Between the gear and the motor of a robot joint, this piece holds the motor shaft's front bearing on the gear's axis and keeps the gear's grease out of the motor. Zero is the end face of the gear's brim, plus toward the motor. The brim is 109.7 mm across with a 92 H7 bore 2.1 mm deep; the motor's carrier has a bore of 84.91 mm. Twelve M4 screws on a 102 mm circle (from 15°) and four M3 at 0°, 90°, 180° and 270° pass through brim and this piece, in a housing bored 110 mm; the M3 end in threads in the carrier, and the M4 go on through it into the housing. Liquid gasket closes the clamped faces against the grease. The bearing, 25 × 37 × 7 mm, sits from −4 to +3 mm and must be free to slide, with a wave spring of 45 N in the 2 mm in front of it; the seal is 25 × 33 × 4 mm, and a flange turning with the shaft ends at −13 mm. The clamped stack passes 204 N m at its working peak. Yearly need: 1,500, three per robot.

Alignment decides this piece: the shaft must run true to the gear, not to the housing. So a 91.98 mm pilot, 1.2 mm high, sits in the gear's brim, and the rim is 109.7 mm across, 0.15 mm clear of the housing all round. A second pilot of 84.87 mm centres the motor's carrier.

I turn it from 6061-T6 bar in two chuckings and drill it. The gear's pilot and the bearing seat must run true to each other within 0.02 mm.

The bearing seat is 37 H7, so the outer ring can slide under the spring. The seal sits behind it in a 33 mm bore, inside a hub that ends at −12 mm, 1 mm short of the turning flange.

The clamped rim is 3 mm thick. It is only squeezed between two flat faces, and the screws' share of the torque is 204 / 0.051 / 12 = 333 N each. Inside the pilots the disc is 6.7 mm thick.

The part in CadQuery (millimetres):

```python
"""Large bearing plate; the end face of the gear's brim, the brief's zero, is at z = 37.5 here, and z runs toward the motor."""

import cadquery as cq

CARRIER_FIT = 0.04
BRIM_FIT = 0.02
LEAD = 0.5  # lead-in chamfer
SEAL_WIDTH = 4
SEAL_SECTION = 8
BRIM_PILOT = 1.2
CARRIER_PILOT = 2.5
KEEPERS = 4

# J1 to J3
gear_d, gear_circle, screw, housing_screws = 110, 102, 4, 12
brim_top, plate_top, front = 37.5, 40.5, 31.5
carrier_d, stator_d, shrink = 92, 85, 0.09
journal, bearing_d = 25, 37
CLEARANCE = {2: 2.4, 3: 3.4, 4: 4.5, 5: 5.5, 6: 6.6}

# A shrink fit that centres and cools the stator; a screw in its keyway holds the torque at any heat.
stator_seat = stator_d - shrink

# Its pilot in the flexspline's brim centres the shaft on the gear; its rim stands clear of the housing.
hub, rim, seal, seat = bearing_d / 2 + 3, gear_d / 2 - 0.15, (journal + SEAL_SECTION) / 2, bearing_d / 2
brim, carrier, nose = (carrier_d - BRIM_FIT) / 2, (stator_seat - CARRIER_FIT) / 2, front - SEAL_WIDTH - 2
bore = journal / 2 + 1
pilot_bottom, pilot_top = brim_top - BRIM_PILOT, plate_top + CARRIER_PILOT

bearing_plate_section = [
    (bore, nose),
    (hub - 1, nose), (hub, nose + 1),
    (hub, pilot_bottom),
    (brim - 0.3, pilot_bottom), (brim, pilot_bottom + 0.3),
    (brim, brim_top),
    (rim, brim_top),
    (rim, plate_top - 0.3), (rim - 0.3, plate_top),
    (carrier, plate_top),
    (carrier, pilot_top - LEAD), (carrier - LEAD, pilot_top),
    (seat + LEAD, pilot_top), (seat, pilot_top - LEAD),
    (seat, front),
    (seal + 0.3, front), (seal, front - 0.3),
    (seal, nose + 1),
    (bore, nose + 1),
]

result = (
    cq.Workplane("XZ")
    .polyline(bearing_plate_section)
    .close()
    .revolve(360, (0, 0, 0), (0, 1, 0))
    .copyWorkplane(cq.Workplane("XY", origin=(0, 0, plate_top)))
    .polarArray(gear_circle / 2, 180 / housing_screws, 360, housing_screws)
    .circle(CLEARANCE[screw] / 2)
    .cutBlind(brim_top - plate_top)
    .copyWorkplane(cq.Workplane("XY", origin=(0, 0, plate_top)))
    .polarArray(gear_circle / 2, 0, 360, KEEPERS)
    .circle(CLEARANCE[3] / 2)
    .cutBlind(brim_top - plate_top)
)
```
